A round drum carries optics under a telescope. This part braces the drum's end flange against its central plate, outside the wall.

- Datum: drum axis, and the face of the central plate on which the wall stands.
- Wall: outside radius 684 mm, 7.94 mm thick.
- Seat on the plate: flat out to radius 744 mm.
- Flange: its near face is 227.7 mm from the plate, its outside radius 724 mm.
- Flange bolts: M12 on radius 704 mm, at 7.5° and every 15° after that. The braces stand at 0° and every 30°.
- All three neighbours are mild steel. The drum is heated to 600 °C for stress relief, then faced and painted.
- Load: about 400 kg hangs from the flange and pulls in any direction; one brace sees up to 0.35 kN at the bolt circle.
- Twelve a year.

The load is small. 0.35 kN acts 20 mm outside the wall, so the moment is 7 N m, and a plate 9.53 mm thick and 208 mm deep, the length of its edge on the wall, sees about 0.1 MPa. The brace is there to keep the flange flat and square, so I choose it for stiffness and easy welding.

It is a flat plate of S235, like its neighbours, so that it welds to them and goes through the 600 °C stress relief with them. Laser cutting gives the whole outline, with no bends or holes.

The foot reaches 54 mm from the wall, to radius 738 mm, which leaves 6 mm of seat for the weld. The top reaches 39 mm and ends 1 mm inside the flange's edge. A straight slope joins the two. At 30° spacing the nearest bolt is about 92 mm away, so no cut-out is needed for a spanner.

The two corners at the wall are clipped 10 mm at 45°. Square ones would run into the fillet welds that join the wall to plate and flange; a weld with 5 mm legs would hold the brace 5 mm off the wall. The clip clears such a weld by 3.5 mm.

CAD program (OpenSCAD, mm):

```openscad
// Lower gusset. x = 0 lies on the wall's outside, 684 mm from the drum's axis;
// y = 0 stands on the central plate, and y runs toward the flange.

$fn = 96;

T_RIB = 9.53;
T_PLATE = 12.7;
T_RING = 15.88;
T_DECK = 19.05;
T_THICK = 25.4;

RING_AT = 1218;
RING_T = 65;
DECK_AT = RING_AT + RING_T;
DRUM_R = 684;
DRUM_FLANGE_R = 724;
GUSSET_R = 738;
CLIP = 10;  // at 45 degrees, clear of the fillet welds along the wall's two ends
UNDER_AT = DECK_AT + T_DECK;
LOWER_LID_AT = 1571 - T_PLATE;
DECK_LAND = (T_THICK - T_DECK) / 2;
LOWER_WALL_H = LOWER_LID_AT - UNDER_AT - T_RIB - T_RING;
height = LOWER_WALL_H - DECK_LAND;

linear_extrude(height = T_RIB)
    polygon([
        [CLIP, 0],
        [GUSSET_R - DRUM_R, 0],
        [DRUM_FLANGE_R - DRUM_R - 1, height],
        [CLIP, height],
        [0, height - CLIP],
        [0, CLIP]
    ]);
```
